The sawn ends of a drone's skids need closing, so that grit and water stay out and nobody catches a hand on the cut laminate.

- Skid end: tube, 10 mm outside and 8 mm inside, cut square, with a small chamfer outside.
- A foam foot leaves the last 14.5 mm of the tube bare.
- The skid's axis runs 10 mm above the ground, and the cap should not touch down on a flat surface.
- Pushed on by hand, no glue. It must stay on when wet and knocked about.
- 12,000 a year.

A push-on cap that relies on its own grip calls for rubber. I use EPDM, which stands up to weather, compression moulded and stripped off its core.

The bore is 9.6 mm for a 10 mm tube, a stretch of about 4 per cent. On a wet tube a plain bore could creep off, so two rings inside stand 0.2 mm proud, 4 mm apart, and stretch by nearly 9 per cent. They are low and round, so the cap still strips from the core.

It covers 11 mm of tube, within the 14.5 mm that is bare. The wall is 1.2 mm, which makes the outside 12 mm and leaves 4 mm to the ground. The closed end is 1.5 mm thick with a 1.5 mm radius round its edge. A 0.4 mm chamfer at the mouth helps it start over the tube.

The part in FreeCAD (millimetres):

```python
"""Skid cap. The closed end lies at z = 0."""

import FreeCAD as App
import Part
from FreeCAD import Vector

LEAD_IN = 0.4
SKID_CAP_D, SKID_CAP_L, SKID_CAP_END, SKID_CAP_BORE = 12, 12.5, 1.5, 9.6
SKID_CAP_RINGS, SKID_CAP_RING_H, SKID_CAP_RING_R = (5, 9), 0.2, 0.6  # keep their grip on a wet skid

cap = Part.makeCylinder(SKID_CAP_D / 2, SKID_CAP_L)
cap = cap.makeFillet(SKID_CAP_END, [e for e in cap.Edges if abs(e.CenterOfMass.z) < 1e-4])
cap = cap.cut(Part.makeCylinder(SKID_CAP_BORE / 2, SKID_CAP_L, Vector(0, 0, SKID_CAP_END)))
mouth = [
    e for e in cap.Edges
    if isinstance(e.Curve, Part.Circle)
    and abs(e.CenterOfMass.z - SKID_CAP_L) < 1e-4
    and abs(e.Curve.Radius - SKID_CAP_BORE / 2) < 1e-4
]
cap = cap.makeChamfer(LEAD_IN, mouth)
rings = [
    Part.makeTorus(SKID_CAP_BORE / 2 - SKID_CAP_RING_H + SKID_CAP_RING_R, SKID_CAP_RING_R, Vector(0, 0, z))
    for z in SKID_CAP_RINGS
]
cap = cap.multiFuse(rings).removeSplitter()

result = cap
Part.show(result)
```
